- Front half of a small robot's left upper arm; turned round, the rear half of the right one. It meets a mirror-image half at y = 0.
- Datum: shoulder roll axis, along y; x outward, z up. This half lies toward -y.
- Shoulder servo: horn face at y = -20.5, 19.2 across, four M2.5 threads on a 14 mm circle. In the left arm this is the driven horn, in the right one the free idler. Its bracket has a flat at y = -19.6, a nose of radius 15 and a body 45 high at x = -14, and comes in from -x when the arm hangs. The arm swings out 100 degrees.
- Elbow servo, carried between the halves: shaft along y at z = -85, tail up; case 24.8 x 35, 10 to nose, 35 to tail; M2 threads 18 and 29 above the shaft, 15 apart.
- Elbow fork: cheek of radius 13.5 from y = -20 to -26, turning 100 degrees.
- Two flat leads pass from shoulder to elbow.
- 0.68 N m at the shoulder. 40 a year.

Splitting the arm along its length lets the halves close over the shoulder servo's horns and round the elbow servo without a lid, and the servos' own screws hold them together. Each half is PETG, printed on its outer face with the layers along the arm.

The outline is a slot shape 31 mm wide, shifted 1 mm outward, and 26 mm deep from the seam. At the top only a 6 mm cheek is left, screwed to the horn. In the left arm it takes the whole torque, as the idler opposite turns freely: 0.68 N m on a section 6 x 31 gives about 0.7 MPa. Below it, a notch lets the bracket's nose and body swing, and leaves a 3 mm skin on the outer side.

At the elbow the half is stepped in to 19.6 mm so that the fork's cheek passes outside it. That leaves 2.1 mm over the servo's face, where countersunk M2 screws hold the case. Between notch and servo the arm is hollow to save weight, and a 6 mm wide way along the seam takes the leads.

CAD program (CadQuery, mm):

```python
"""Upper arm half A. The half in front (-1) of the left arm, which is also the half behind of the right arm, or its mirror image."""

import math
import cadquery as cq

FAR = 150  # the length of a cut that runs right out of its piece
UPPER_ARM = 85  # shoulder roll to elbow
AXES = {"elbow": (0, 100, 120)}
WALL = 2.4
SERVO_NOSE, SERVO_TAIL, SERVO_WIDTH, SERVO_HEIGHT, SERVO_NOSE_R = 10, 35, 24.8, 35, 7
SERVO_FACE = SERVO_HEIGHT / 2
SERVO_HOLES = [(x, y) for x in (18, 29) for y in (-7.5, 7.5)]
HORN_D = 19.2
HORN_CIRCLE = 14
HORN_FACE = SERVO_FACE + 3
HORN_FLOOR, HORN_PLAY = 4.5, 0.3  # plastic from the horn to the top of its screws, and the play of the seat that pilots on it
PLAY = 0.2  # round a servo in its pocket
LEAD_WAY = 10  # takes two leads side by side
LEAD_IN = 0.6  # at the mouth of a pocket
CLEAR = {2: 2.4}
SUNK_HEAD_D = 4.5  # ISO 10642 M2
HORN_HEAD_D, HORN_HOLE = 4.7, 2.7  # ISO 7046 M2.5
HOLDER_FACE = 19.6
FORK_IN, FORK_OUT = 20, 26
CHEEK_R = 13.5
ARM_R, ARM_OFFSET, ARM_EDGE = 15.5, 1, 2  # the upper arm's round ends, their shift outward, its edges' radius
ARMPIT = (15, 13.5)  # the notch for the shoulder bracket: its straight and its round depth


def block(xs, ys, zs):
    """A box between two values each of x, y and z."""
    spans = (xs, ys, zs)
    return cq.Workplane(origin=tuple(sum(span) / 2 for span in spans)).box(*(abs(b - a) for a, b in spans))


def about(half):
    return -half, half


# a servo at the elbow, horn to the front, tail up
ELBOW_SERVO = cq.Plane(origin=(0, 0, -UPPER_ARM), xDir=(0, 0, 1), normal=(0, -1, 0))


def servo_outline(play=0, tail=SERVO_TAIL):
    nose = -SERVO_NOSE - play
    return (
        cq.Sketch()
        .push([((nose + tail) / 2, 0)])
        .rect(tail - nose, SERVO_WIDTH + 2 * play)
        .reset()
        .vertices("<X")
        .fillet(SERVO_NOSE_R + play)
        .reset()
    )


swing = math.radians(AXES["elbow"][1] - 90)

half = (
    cq.Workplane("XZ")
    .center(ARM_OFFSET, -UPPER_ARM / 2)
    .slot2D(UPPER_ARM + 2 * ARM_R, 2 * ARM_R, 90)
    .extrude(FORK_OUT)
    .faces("<Y")
    .edges()
    .fillet(ARM_EDGE)
)
half = half.cut(block(about(FAR), (-FORK_IN, 0), (-10, FAR)))

# the notch in which the shoulder bracket swings
notch = (
    cq.Sketch()
    .rect(2 * FORK_IN, 2 * ARMPIT[0])
    .push([(0, -ARMPIT[0])])
    .ellipse(FORK_IN, ARMPIT[1])
    .reset()
    .clean()
)
half = half.cut(cq.Workplane("YZ", origin=(ARM_R - 2, 0, 0)).placeSketch(notch).extrude(-2 * ARM_R))
half = half.cut(
    block(about(SERVO_WIDTH / 2 - 0.4), (WALL - FORK_OUT + 0.6, 0), (-UPPER_ARM + SERVO_TAIL, -sum(ARMPIT) - WALL))
)
half = half.cut(block(about(3), (-LEAD_WAY / 2, 0), (-UPPER_ARM, 0)))  # way for the leads from the shoulder

# the step in which the elbow fork swings
r = CHEEK_R + 0.7
start = (r * math.sin(swing), r * math.cos(swing))
step = (
    cq.Sketch()
    .circle(r)
    .polygon([
        start,
        (-2 * r, r / math.cos(swing) + 2 * r * math.tan(swing)),
        (-2 * r, -2 * r),
        (2 * r, -2 * r),
        (2 * r, 0.6),
        (ARM_R, 0.6),
        (0.9 * r, 0.44 * r),
        start,
    ])
    .clean()
)
half = half.cut(cq.Workplane("XZ", origin=(0, -HOLDER_FACE, -UPPER_ARM)).placeSketch(step).extrude(FORK_OUT))

# the pocket in which the horn's side of the servo lies, with a lead-in where it opens at the seam
half = half.cut(cq.Workplane(ELBOW_SERVO).placeSketch(servo_outline(PLAY, SERVO_TAIL + PLAY)).extrude(SERVO_FACE))
half = half.cut(
    cq.Workplane(ELBOW_SERVO)
    .placeSketch(
        servo_outline(PLAY + LEAD_IN, SERVO_TAIL + PLAY + LEAD_IN),
        servo_outline(PLAY, SERVO_TAIL + PLAY).moved(cq.Location((0, 0, LEAD_IN))),
    )
    .loft(ruled=True)
)
half = half.cut(cq.Workplane(ELBOW_SERVO).circle((HORN_D + 1.2) / 2).extrude(FORK_OUT))

# way for the lead to the forearm
half = half.cut(block((0, SERVO_WIDTH / 2 + 2.5), (-2, 0), (-UPPER_ARM, -UPPER_ARM + SERVO_TAIL + 10)))
half = half.cut(block(about(FAR), (-2, 0), (-FAR, -UPPER_ARM)))
half = half.cut(cq.Workplane("XZ").circle((HORN_D + HORN_PLAY) / 2).extrude(HORN_FACE))

# holes for a large horn's screws, whose countersunk heads centre in the plastic and carry the torque without play
horn_top = cq.Workplane("XZ", origin=(0, -HORN_FACE - HORN_FLOOR, 0))
half = (
    half.copyWorkplane(horn_top)
    .polarArray(HORN_CIRCLE / 2, 0, 360, 4)
    .cskHole(HORN_HOLE, HORN_HEAD_D, 90, depth=HORN_FLOOR)
)
half = half.cut(
    horn_top.polarArray(HORN_CIRCLE / 2, 0, 360, 4).circle((HORN_HEAD_D + 0.1) / 2).extrude(FORK_OUT)
)

# holes for the M2 countersunk screws of the servo's case
case_top = cq.Workplane(ELBOW_SERVO).workplane(offset=HOLDER_FACE)
half = half.copyWorkplane(case_top).pushPoints(SERVO_HOLES).cskHole(CLEAR[2], SUNK_HEAD_D, 90, depth=3)
half = half.cut(case_top.pushPoints(SERVO_HOLES).circle(SUNK_HEAD_D / 2).extrude(10))

along, across = SERVO_HOLES[0]  # the inner screw next to the elbow lies open to the step
half = half.cut(
    block(
        [across + x for x in about(SUNK_HEAD_D / 2)],
        (-FAR, -HOLDER_FACE),
        (-UPPER_ARM + CHEEK_R - 2, -UPPER_ARM + along),
    )
)

result = half
```
